Body of a rice meter. From the wheel's centre, y runs along its axis and z up. The wheel, 60 mm across and 43 long, fills on its +x side and drops seed on the other. A NEMA 17 motor (22 mm pilot, M3 on a 31 mm square) seats at y = 27; a separate cover closes the body at y = −22.

Seed enters at z = 55 through a 52 × 44 mm passage centred on x = 31, with screws at y = ±34. It leaves at z = −86 into a 30 mm bore at x = −44, with screws 28 mm either side along x. Above the wheel sits a strip brush with a 5 mm square back, from z = 44 to 49. A sprung flap turns 12° on a 3 mm pin at x = 35, z = −15. It needs stops for its horn, 32 mm above the pin, and a seat at x = 60, z = 3 for its 8 mm spring. Damp, dusty; 140 a year.

Nearly everything here is a profile along y, so the body is an open tray that takes wheel, flap, spring and brush from the cover's side. Sintered PA12 forms it in one piece, and the powder comes out through the open side.

The chamber is 44 mm deep and leaves the wheel 0.5 mm at each end. Walls are 2 mm, and 5 mm under the motor's face, where the screw heads sink 2 mm deep and stay clear of the wheel.

The floor slopes at 38° toward the outlet, which narrows from 42 to 30 mm. The brush slides into a T-slot from the open side. A solid slope under the inlet leads seed to the wheel and carries both stops of the flap, and a 6.2 mm peg on the wall centres the spring.

Four bosses take thread-forming screws for the cover.

The part in FreeCAD (millimetres):

```python
"""Meter housing."""

import math
import FreeCAD as App
import Part
from FreeCAD import Vector

X, Y, Z = Vector(1, 0, 0), Vector(0, 1, 0), Vector(0, 0, 1)
SIDES = (-1, 1)
CLEAR = {3: 3.4, 4: 4.5, 5: 5.5, 6: 6.6, 2.9: 3.3, 3.5: 4.0, 4.2: 4.7}  # clearance holes
BOND, SLIP = 0.2, 0.3  # play of a bonded pin, and of the brush and the motor's pilot, in their printed seats
PILOT = {2.9: 2.3, 3.5: 2.8, 4.2: 3.3}  # pilot holes of thread-forming screws


def sin(angle):
    return math.sin(math.radians(angle))


def cos(angle):
    return math.cos(math.radians(angle))


def fourfold(points):
    """Points of one quarter, mirrored into all four."""
    return [(a * x, b * y) for x, y in points for a in SIDES for b in SIDES]


METER_X = 44
METER_TOP = 55
METER_LOW = -86
INLET_X = 31
METER_HALF, METER_WALL, METER_PAD = 22, 2, 5
METER_ROOM = [(-68, -76), (-21, -76), (60, -12), (60, 50), (-40, 50), (-68, 22)]
METER_SCREWS = [(-66.5, -60), (-44, 44), (58.5, 22), (27, -44)]
WHEEL_D = 60
NEMA_FRAME = 42
NEMA_PILOT = 22
NEMA_SCREWS = fourfold([(15.5, 15.5)])
BRUSH_Z, BRUSH_BACK, BRISTLES, SMALL_PIN = 44, 5, 3, (3, 50)
BAFFLE_AT = (35, -15)
BAFFLE_HORN = 32
BAFFLE_SWING = 12
SPRING_Z = 3
SPRING_D = 8
SPRING_WIRE = 0.6
CHUTE_EAR = 34
THROAT_D = 30
COLLAR_EAR = 28


def shifted(points, by):
    return [(x + by[0], y + by[1]) for x, y in points]


def outline(corners):
    """A polygon, drawn in the XY plane."""
    points = [Vector(u, v, 0) for u, v in corners]
    return Part.Face(Part.makePolygon(points + points[:1]))


def mirrored(half):
    return half + [(-u, v) for u, v in reversed(half)]


def octagon(u, v, corner):
    """A centred rectangle of half sizes u and v with cut corners."""
    half = [(u, corner - v), (u, v - corner), (u - corner, v)]
    return outline(half + [(corner - u, v)] + [(-a, -b) for a, b in half] + [(u - corner, -v)])


def prism(face, start, end):
    """Extrudes a face along Y: its (u, v) are (x, z)."""
    upright = face.rotated(Vector(0, 0, 0), X, 90).translated(Vector(0, start, 0))
    return upright.extrude(Vector(0, end - start, 0))


def block(x0, x1, y0, y1, z0, z1, radius=0):
    box = Part.makeBox(x1 - x0, y1 - y0, z1 - z0, Vector(x0, y0, z0))
    if radius:
        upright = [e for e in box.Edges if e.BoundBox.ZLength > (z1 - z0) / 2]
        box = box.makeFillet(radius, upright)
    return box


def rounds(d, points, axis, start, end):
    """Cylinders along an axis: their points are (x, z) for Y and (x, y) for Z."""
    if axis == "Y":
        return [Part.makeCylinder(d / 2, end - start, Vector(u, start, v), Y) for u, v in points]
    return [Part.makeCylinder(d / 2, end - start, Vector(u, v, start), Z) for u, v in points]


CHUTE_NECK = (26, METER_HALF)  # half sizes of the passage into the meter


def baffle_point(u, v, swing=0):
    """A point given from the baffle's pin, with the baffle swung outward."""
    return BAFFLE_AT[0] + u * cos(swing) + v * sin(swing), BAFFLE_AT[1] + v * cos(swing) - u * sin(swing)


BAFFLE_PIN_Y = METER_HALF + METER_PAD - 2 - SMALL_PIN[1]
COLLAR_EARS = [(s * COLLAR_EAR, 0) for s in SIDES]


def collar(start, end):
    """A round collar with an ear on each side."""
    a, r = COLLAR_EAR, 15 / 2
    slot = Part.Wire([
        Part.LineSegment(Vector(-a, -r, start), Vector(a, -r, start)).toShape(),
        Part.Arc(Vector(a, -r, start), Vector(a + r, 0, start), Vector(a, r, start)).toShape(),
        Part.LineSegment(Vector(a, r, start), Vector(-a, r, start)).toShape(),
        Part.Arc(Vector(-a, r, start), Vector(-a - r, 0, start), Vector(-a, -r, start)).toShape(),
    ])
    ears = Part.Face(slot).extrude(Vector(0, 0, end - start))
    disc = Part.makeCylinder(23, end - start, Vector(0, 0, start))
    return disc.fuse(ears).removeSplitter()


def brush_section(play=0):
    """The brush wipes each pocket level, 0.2 above the wheel."""
    back, tuft, tips = (BRUSH_BACK + play) / 2, (BRISTLES + play) / 2, WHEEL_D / 2 + 0.2
    return outline(mirrored([(tuft, tips), (tuft, BRUSH_Z - play / 2), (back, BRUSH_Z - play / 2), (back, BRUSH_Z + BRUSH_BACK + play / 2)]))


back, wall_x, roof, floor = METER_HALF + METER_WALL, METER_ROOM[2][0], METER_ROOM[3][1], METER_ROOM[0][1]
stop = baffle_point(0, BAFFLE_HORN, BAFFLE_SWING)[0]
horn_x, horn_z = baffle_point(-3, BAFFLE_HORN)

part = prism(outline(METER_ROOM).makeOffset2D(METER_WALL), -METER_HALF, back)
part = part.multiFuse(rounds(8, METER_SCREWS, "Y", -METER_HALF, back)).removeSplitter()
part = part.multiFuse(
    [prism(octagon(NEMA_FRAME / 2 + 1, NEMA_FRAME / 2 + 1, 3), back, METER_HALF + METER_PAD)]
    + rounds(9, [BAFFLE_AT], "Y", back, METER_HALF + METER_PAD)
    + [
        block(INLET_X - 44, INLET_X + 44, -CHUTE_EAR - 8, CHUTE_EAR + 8, roof + METER_WALL, METER_TOP, 8),
        collar(METER_LOW, floor - METER_WALL).translated(Vector(-METER_X, 0, 0)),
    ]
).removeSplitter()

room = prism(outline(METER_ROOM), -METER_HALF, METER_HALF)
for post in rounds(8, METER_SCREWS, "Y", -METER_HALF, METER_HALF):
    room = room.cut(post)
# A T-slot over the wheel holds the brush; the filling slope carries both stops of the baffle.
room = room.cut(block(CHUTE_NECK[0] - INLET_X, INLET_X - CHUTE_NECK[0], -METER_HALF, METER_HALF, BRUSH_Z - 2, roof))
room = room.fuse(prism(brush_section(SLIP), -METER_HALF, METER_HALF)).removeSplitter()
slope = outline([(horn_x - 2.5, horn_z - 2.6), (horn_x, horn_z - 2.6), (horn_x, horn_z + 1), (stop, horn_z + 1), (stop, horn_z - 3),
                 (stop + 2.5, horn_z - 3), (stop + 2.5, horn_z + 12), (wall_x, roof - 4), (wall_x, roof), (wall_x - 1, roof), (horn_x - 2.5, horn_z + 2)])
room = room.cut(prism(slope, -METER_HALF, METER_HALF))
part = part.cut(room)

part = part.cut(block(INLET_X - CHUTE_NECK[0], INLET_X + CHUTE_NECK[0], -METER_HALF, METER_HALF, roof - 2, METER_TOP))
part = part.cut(Part.makeCone(THROAT_D / 2, METER_HALF - 1, floor - METER_LOW, Vector(-METER_X, 0, METER_LOW)))
part = part.fuse(Part.makeCylinder((SPRING_D - 2 * SPRING_WIRE - 0.6) / 2, 3, Vector(wall_x, 0, SPRING_Z), -X)).removeSplitter()

holes = rounds(NEMA_PILOT + SLIP, [(0, 0)], "Y", METER_HALF, METER_HALF + METER_PAD)
holes += rounds(CLEAR[3], NEMA_SCREWS, "Y", METER_HALF, METER_HALF + METER_PAD)
holes += rounds(6.4, NEMA_SCREWS, "Y", METER_HALF, METER_HALF + 2)
holes += rounds(SMALL_PIN[0] + BOND, [BAFFLE_AT], "Y", METER_HALF, BAFFLE_PIN_Y + SMALL_PIN[1])
holes += rounds(PILOT[2.9], METER_SCREWS, "Y", -METER_HALF, 11 - METER_HALF)
holes += rounds(CLEAR[3.5], [(INLET_X, s * CHUTE_EAR) for s in SIDES], "Z", roof, METER_TOP)
holes += rounds(PILOT[3.5], shifted(COLLAR_EARS, (-METER_X, 0)), "Z", METER_LOW, floor - 1)
for hole in holes:
    part = part.cut(hole)

result = part.removeSplitter()
Part.show(result)
```
